Inside a robot's elbow, a 150 W motor turns a reducer through a short toothed belt. Design the piece that fixes this motor to the housing. Take the motor's axis as datum, with the reducer's axis 40 mm straight above. The motor has a 40 mm square flange, a 30 mm pilot and four M3 clearance holes on a 46 mm circle. The housing offers only one ledge, 26 mm wide, with two M4 threads 7 mm to each side and 24.4 mm below the axis; its face lies 3 mm in front of the motor's flange. The belt runs 8.5 mm in front of the ledge and loads the shaft with about 90 N. During assembly the loop needs 6 mm of slack, so that the reducer's pulley can slide into it; afterwards it must be tensioned. Yearly need: 400.

The 3 mm between flange and ledge sets the thickness, so this is a flat 3 mm S235 plate, laser-cut and blackened. That is also six turns of M3 thread for the motor's screws, tapped in a jig.

With one ledge, the plate hangs from two screws below the motor. The belt's 90 N acts 10 mm from the plate's middle, 900 N mm. At the slots 24.6 mm of metal is left across, so the stress is 900 / (24.6 × 3² / 6) = 24 MPa, which mild steel bears easily.

The two slots run along the belt and are set 1 mm low. The motor can therefore move 3 mm toward the reducer, which frees 2 × 3 = 6 mm of belt, and 0.9 mm away to tighten it, where its flange meets the 7 mm heads of the M4 screws (24.4 − 20 − 3.5 = 0.9). Below the flange the outline tapers to 24 mm to suit the ledge.

The part in CadQuery (millimetres):

```python
"""J4 plate."""

import math
import cadquery as cq

ELBOW_OFFSET = 20
CLEAR = {2.5: 2.9, 3: 3.4, 4: 4.5, 5: 5.5, 6: 6.6, 8: 9}
PILOT_D, PCD, SCREW = 30, 46, 3  # of the 150 W motor
BIG, SMALL, TEETH = 44, 32, 65  # of the J4 belt and its pulleys
BELT_PITCH = 3
SLOT_TRAVEL = 4  # of the motor plates, to tension the belts
J4_PLATE_SCREWS = [(-7, -44.5), (7, -44.5)]


def pitch_r(teeth):
    return teeth * BELT_PITCH / (2 * math.pi)


def centres(big, small, teeth):
    """The distance between a belt's two pulleys."""
    r1, r2, c = pitch_r(big), pitch_r(small), teeth * BELT_PITCH / 3
    for _ in range(20):
        a = math.asin((r1 - r2) / c)
        c = (teeth * BELT_PITCH - r1 * (math.pi + 2 * a) - r2 * (math.pi - 2 * a)) / (2 * math.cos(a))
    return c


J4_MOTOR = (0, ELBOW_OFFSET - centres(BIG, SMALL, TEETH))

thickness = 3
outline = [(-20.5, 20.5), (-20.5, -20), (-12, -32.5), (12, -32.5), (20.5, -20), (20.5, 20.5)]

# Its slots let the motor in by 3, so that the slack belt passes over the big pulley's teeth.
spots = [(u - J4_MOTOR[0], v - J4_MOTOR[1] - 1) for u, v in J4_PLATE_SCREWS]
width = CLEAR[4]
slots = (
    cq.Sketch()
    .push(spots)
    .rect(width, width + SLOT_TRAVEL)
    .reset()
    .vertices()
    .fillet(width / 2 - 0.01)
)

result = (
    cq.Workplane("XY")
    .polyline(outline)
    .close()
    .extrude(thickness)
    .edges("|Z")
    .fillet(2)
    .faces(">Z")
    .workplane(origin=(0, 0, 0))
    .hole(PILOT_D + 0.3)
    .polarArray(PCD / 2, 45, 360, 4)
    .hole(SCREW)
    .cut(cq.Workplane("XY").placeSketch(slots).extrude(thickness))
)
```
